- Covers the electronics at the rear of a robot joint and comes off whenever a fitter works on them.
- Datum: the joint's axis, with heights from the middle of its side branch.
- The housing is 184 across with a 6 mm wall. It is cut off at 22° to the horizontal, 59 high on the axis, and rises toward the branch.
- A 3 mm foam gasket lies on that cut and seals when squeezed to 2.
- Three posts with M3 threads stand on a 104 circle, tops at 109.2, at 60°, 180° and 300° from the branch.
- Cables and an air tube cross above the boards up to 117.
- The joint swings past stacked cartons: stay below 130.
- People may bump into it. Dust and wiping.
- 400 a year.

At 400 a year, with wells and a slanted rim that would be slow to machine, this is a part for a simple injection mould. ABS takes knocks and keeps live parts covered.

The skin is 2.5 mm thick with 1° of draft. Its top is at 120 mm, so the inside clears the air tube by 0.5 mm. A 7 mm radius rounds the edge that people meet. The rim follows the housing's cut 2 mm above it, which is the gasket's squeezed height.

Three wells reach down to the posts. Each has a 2.5 mm floor on the post's top, so tightening stops there and cannot crush the gasket. The M3 heads sit below the face, in bores of 6.4 mm that widen upward for the mould's pins.

A round recess 0.5 mm deep lies inside the ring of screws; the face is 2 mm thick there.

CAD program (build123d, mm):

```python
"""Cap L."""

from dataclasses import dataclass
from math import cos, hypot, radians, sin, tan
from typing import NamedTuple
from build123d import *

SEAM_ANGLE = 22  # between a housing and its cap
CAP_WALL, CAP_DRAFT, CAP_BOSS, CAP_FLOOR = 2.5, 1, 6.4, 2.5
CAP_DISH = (5, 0.5)  # the round recess in a cap's face: inside the screws by, deep
GASKET_GAP = 2
BAND = 2.5
RUNNING_GAP = 1  # between a retainer and the next link
HUB_SETBACK = 2.2
GEAR_PILOT = 2.5  # so deep the hub centres the flexspline, and the rotor shaft the wave generator
INNER_SEAL, SEAL_LAND = (2, 3), 0.1  # the lip seal in the rotor shaft: section, width; the cable tube is ground so much under its size
TUBE_STUB = 3
CARRIER_PILOT, ROTOR_BEARING_WIDTH = 2, 7
ENCODER_RING = 4.5
ENCODER_GAP = 0.5
ENCODER_BEARING = (14, 4)
ENCODER_HEAD = ENCODER_RING + ENCODER_GAP + ENCODER_BEARING[1]
PRESS = 0.02  # interference of a fixed ball bearing in its seat, and play of a floating one; a journal has half of that
BOARD = 1.6


class Bolting(NamedTuple):
    count: int
    circle: float
    m: float
    length: float


@dataclass(frozen=True)
class JointSize:
    """A joint module about its own z axis: output toward -z, cap toward +z, branch along +x."""

    name: str
    radius: float
    wall: float
    front: float  # from the branch's axis to the output end
    top: float  # ... to the cap's top
    seam: float  # ... to the cap's seam, on the joint's axis
    neck: float  # from the joint's axis to the rim of the branch
    rim: float
    socket: float
    stretch: float  # by which a band is smaller than its rim
    cap_round: float
    retainer: float
    # All that follows is inside
    roller: tuple  # crossed roller bearing: bore, outside, width
    land: float  # of the shoulders that clamp it
    hub_shoulder: float
    dish: float
    flange_bore: float
    reducer: int  # catalogue size
    ratio: int
    spline: tuple  # circular spline: outside, width
    cup: tuple  # flexspline: outside, length up to the circular spline, boss, boss thickness
    cup_bore: float
    clamp_ring: float  # its thickness
    web: float
    stator: tuple  # outside, bore, stack, end winding
    motor_barrel: float
    carrier: float
    shaft: tuple  # front journal, rotor seat, rear journal, tail, across the flats, bore
    rotor_bearings: tuple  # catalogue number and outside, front and rear
    tube: tuple  # outside, wall
    tube_seat: float  # its turned ends
    dowel: int  # two carry the torque from hub to flange
    brake: tuple  # outside, height, disc
    posts: tuple  # under the logic board, between the boards, under the cap
    boards: str
    lead: float  # diameter of a phase lead
    harness: float  # ... of the cable with 48 V and the bus
    rim_screws: Bolting
    retainer_screws: Bolting
    flange_screws: Bolting
    cup_screws: Bolting
    spline_screws: Bolting
    wave_screws: Bolting
    carrier_screws: Bolting
    brake_screws: Bolting

    face = property(lambda j: j.neck + j.rim)
    nose = property(lambda j: j.front + j.retainer + RUNNING_GAP)
    rim_d = property(lambda j: 2 * (j.radius - BAND))
    band_bore = property(lambda j: j.rim_d - j.stretch)
    journals = property(lambda j: (j.shaft[0] + PRESS / 2, j.shaft[2] + PRESS / 2))
    hub_front = property(lambda j: -j.front + HUB_SETBACK)
    hub_back = property(lambda j: -j.front + j.roller[2] + j.hub_shoulder)
    cup_floor = property(lambda j: j.hub_back + j.cup[3])
    spline_front = property(lambda j: j.hub_back + j.cup[1])
    web_front = property(lambda j: j.spline_front + j.spline[1])
    web_back = property(lambda j: j.web_front + j.web)
    stack_front = property(lambda j: j.web_back + 1 + j.stator[3])
    stack_back = property(lambda j: j.stack_front + j.stator[2])
    barrel_top = property(lambda j: j.stack_back + j.stator[3] + 3)
    carrier_front = property(lambda j: j.barrel_top - CARRIER_PILOT)
    carrier_top = property(lambda j: j.barrel_top + j.carrier)
    tail_start = property(lambda j: j.carrier_front + ROTOR_BEARING_WIDTH)
    brake_top = property(lambda j: j.carrier_top + j.brake[1])
    wave_back = property(lambda j: j.web_front - 1)
    shaft_front = property(lambda j: j.wave_back - GEAR_PILOT)
    shaft_end = property(lambda j: j.brake_top + ENCODER_RING)
    encoder_web = property(lambda j: j.shaft_end + ENCODER_GAP)
    tube_land = property(lambda j: j.tube[0] - SEAL_LAND)
    seal_seat = property(lambda j: j.tube[0] + 2 * INNER_SEAL[0])
    tube_front = property(lambda j: j.hub_front - TUBE_STUB)
    tube_end = property(lambda j: j.brake_top + ENCODER_HEAD + ENCODER_GAP + ENCODER_RING)
    logic_z = property(lambda j: j.carrier_top + j.posts[0])
    power_z = property(lambda j: j.logic_z + BOARD + j.posts[1])
    boss_z = property(lambda j: j.power_z + BOARD + j.posts[2])


LARGE = JointSize(
    "L", radius=92, wall=6, front=135, top=120, seam=59, neck=94, rim=16, socket=166, stretch=3, cap_round=7, retainer=8,
    roller=(130, 160, 15), land=4, hub_shoulder=5, dish=128, flange_bore=80, reducer=45, ratio=160, spline=(155, 19), cup=(112, 38, 72, 6), cup_bore=36, clamp_ring=5, web=25,
    stator=(130, 78, 38, 9), motor_barrel=150, carrier=10, shaft=(50, 48, 45, 43, 40, 31), rotor_bearings=((6810, 65), (6809, 58)), tube=(30, 2), tube_seat=29, dowel=12,
    brake=(90, 25, 72), posts=(45, 12, 12), boards="large", lead=2.8, harness=8,
    rim_screws=Bolting(12, 0, 6, 16), retainer_screws=Bolting(12, 170, 5, 20), flange_screws=Bolting(8, 112, 8, 35), cup_screws=Bolting(8, 54, 12, 25),
    spline_screws=Bolting(16, 140, 8, 35), wave_screws=Bolting(4, 42, 4, 25), carrier_screws=Bolting(4, 140, 5, 20), brake_screws=Bolting(3, 80, 4, 40))
BOARDS = {"large": (116, 36, 38, 104), "small": (78, 22, 26, 66)}
CLEARANCE = {3: 3.4, 4: 4.5, 5: 5.5, 6: 6.6, 8: 9, 10: 11, 12: 13.5}


def polar(r, angle, z=0):
    return r * cos(radians(angle)), r * sin(radians(angle)), z


def ring_of(count, circle, start=0):
    return [polar(circle / 2, start + 360 * k / count)[:2] for k in range(count)]


def contour(*points):
    """The half section of a turned piece, as (diameter, z); a third number chamfers that corner."""
    out = []
    for before, (d, z, *chamfer_size), after in zip(points[-1:] + points[:-1], points, points[1:] + points[:1]):
        if not chamfer_size:
            out.append((d / 2, z))
        for d1, z1, *_ in (before, after) if chamfer_size else ():
            share = chamfer_size[0] / hypot((d1 - d) / 2, z1 - z)
            out.append((d / 2 + share * (d1 - d) / 2, z + share * (z1 - z)))
    return out


def turned(section, mode=Mode.ADD, at=Plane.XY):
    with BuildSketch(Plane(at.origin, x_dir=at.x_dir, z_dir=-at.y_dir)) as half:
        Polygon(*section, align=None)
    revolve(half.sketch, Axis(at.origin, at.z_dir), mode=mode)


def seam(j, lift=0):
    return Plane((0, 0, j.seam), x_dir=(cos(radians(SEAM_ANGLE)), 0, sin(radians(SEAM_ANGLE))), z_dir=(-sin(radians(SEAM_ANGLE)), 0, cos(radians(SEAM_ANGLE)))).offset(lift)


def post_places(boards):
    return ring_of(3, BOARDS[boards][3], 60)


def cap_shape(j, inset=0):
    """The cap's skin, or with an inset its hollow, down to below the seam."""
    low = j.seam - j.radius * tan(radians(SEAM_ANGLE)) - 5
    with BuildPart() as shape:
        turned(contour((0, low), (2 * (j.radius - inset), low), (2 * (j.radius - inset - (j.top - inset - low) * tan(radians(CAP_DRAFT))), j.top - inset), (0, j.top - inset)))
        fillet(shape.edges().filter_by(GeomType.CIRCLE).sort_by(Axis.Z)[-1], j.cap_round - inset)
    return shape.part


def cap_wells(j, hollow):
    """The three screw wells: their outside, or the steps that the mould's pins leave in them."""
    grow, floor = 2 * (j.top - j.boss_z) * tan(radians(CAP_DRAFT)), j.boss_z + CAP_FLOOR
    inside = contour((0, j.boss_z), (CLEARANCE[3], j.boss_z), (CLEARANCE[3], floor), (CAP_BOSS, floor), (CAP_BOSS + grow, j.top), (0, j.top))
    root, roof = CAP_BOSS + 3 + grow, j.top - CAP_WALL
    outside = contour((0, j.boss_z), (CAP_BOSS + 3, j.boss_z), (root, roof), (root + 3, roof), (root + 3, roof + 1), (0, roof + 1))
    with BuildPart() as well:
        turned(inside if hollow else outside)
        if not hollow:
            fillet(min(well.edges().filter_by(GeomType.CIRCLE).filter_by_position(Axis.Z, roof - 0.1, roof + 0.1), key=lambda edge: edge.radius), 1)
    with BuildPart() as wells:
        with Locations(*post_places(j.boards)):
            add(well.part)
    return wells.part


j = LARGE

dish, depth = BOARDS[j.boards][3] - 2 * CAP_DISH[0], CAP_DISH[1]
with BuildPart() as cap:
    add(cap_shape(j))
    add(cap_shape(j, CAP_WALL), mode=Mode.SUBTRACT)
    split(bisect_by=seam(j, GASKET_GAP), keep=Keep.TOP)
    turned(contour((0, j.top - depth), (dish - 2 * depth, j.top - depth), (dish + 2 * depth, j.top + depth), (0, j.top + depth)), Mode.SUBTRACT)
    add(cap_wells(j, False))
    add(cap_wells(j, True), mode=Mode.SUBTRACT)

result = cap.part
```
